Behind the saddle of a slow off-road vehicle, a padded backrest needs a support that rises from the steel plate under the saddle. Take the seat post's axis and the plate's underside as datum: the plate is 136 mm wide and reaches 45 mm ahead of the post and 85 mm behind. The pad's rear face is 166 mm behind the post, with four M5 inserts 110 mm apart across, at heights of 128 and 208 mm. A rider leaning back pushes with 400 N at 178 mm. It stands in the rain, and 40 are made a year.

One bent tube can be both legs and frame, with no joint in the loaded part. The legs lie under the seat plate, 110 mm apart like the pad's inserts, and start 20 mm ahead of the post, which gives each about 105 mm of plate to weld to. They turn upward through R50, run straight past all four screws, and meet in a half circle just above the upper pair.

The tube is 16 × 2 mm in S235. The push acts 186 mm above the legs' axis, so each leg takes 37 N m, or 135 MPa. A 12 mm tube with the same wall would reach 270 and yield. R50 is about three diameters, which a tube bender makes without a crease. The 5.5 mm screw holes go straight through the upright parts; they are drilled after bending, so that they match the pad.

Paint guards the outside, but rain gets in at these holes, because a flat screw head doesn't seal on a round tube. It runs down into the level legs, whose front ends are closed by plugs 12 mm long. Without a way out it would stand there, and the tube would rust unseen from within. So each leg has a 5 mm drain hole in its underside, 20 mm from the front end, which is clear of the plug and where the leg carries little load.

The part in OpenSCAD (millimetres):

```openscad
// Backrest hoop.
//
// The origin is on the seat post's axis, level with the legs' axis: 8 mm below the plate's underside. Y points to the rear, Z up.
// STEM_TOP (the plate's underside) and BACKREST_Z (where the rider pushes) are heights above the ground.

$fn = 128;

CLEAR_5 = 5.5;  // clearance hole
STEM_TOP = 1064;
HOOP_D = 16;
HOOP_WALL = 2;
HOOP_X = 55;
HOOP_R = 50;
// its ends and its back, from the post; its top, from the legs' axis (all to the tube's axis)
HOOP_START = -20;
HOOP_BACK = 174;
HOOP_H = 287;
// rain leaves each leg through its underside, so far from the front end: behind the plug, which is 12 long
DRAIN_D = 5;
DRAIN_AT = 20;
BACKREST_Z = 1242;
BACKREST_SCREWS = 80;

// The four corners of a bolt pattern.
function grid(size, centre = [0, 0]) =
    [for (i = [-1, 1], j = [-1, 1]) [centre[0] + i * size[0] / 2, centre[1] + j * size[1] / 2]];

HOOP_Z = STEM_TOP - HOOP_D / 2;
BACKREST_HOLES = grid([2 * HOOP_X, BACKREST_SCREWS], [0, BACKREST_Z - 10]);

knee = HOOP_BACK - HOOP_R;
bow = HOOP_H - HOOP_X;

module section() {
    difference() {
        circle(d = HOOP_D);
        circle(d = HOOP_D - 2 * HOOP_WALL);
    }
}

module hoop() {
    for (x = [HOOP_X, -HOOP_X]) {
        translate([x, HOOP_START, 0])
            rotate([-90, 0, 0])
                linear_extrude(height = knee - HOOP_START)
                    section();
        translate([x, knee, HOOP_R])
            rotate([90, 0, 90])
                rotate([0, 0, -90])
                    rotate_extrude(angle = 90)
                        translate([HOOP_R, 0])
                            section();
        translate([x, HOOP_BACK, HOOP_R])
            linear_extrude(height = bow - HOOP_R)
                section();
    }
    translate([0, HOOP_BACK, bow])
        rotate([90, 0, 0])
            rotate_extrude(angle = 180)
                translate([HOOP_X, 0])
                    section();
}

difference() {
    hoop();

    for (p = BACKREST_HOLES)
        translate([p[0], HOOP_BACK, p[1] - HOOP_Z])
            rotate([90, 0, 0])
                cylinder(d = CLEAR_5, h = 2 * HOOP_D, center = true);

    // only the lower wall
    for (x = [HOOP_X, -HOOP_X])
        translate([x, HOOP_START + DRAIN_AT, -HOOP_D])
            cylinder(d = DRAIN_D, h = HOOP_D);
}
```
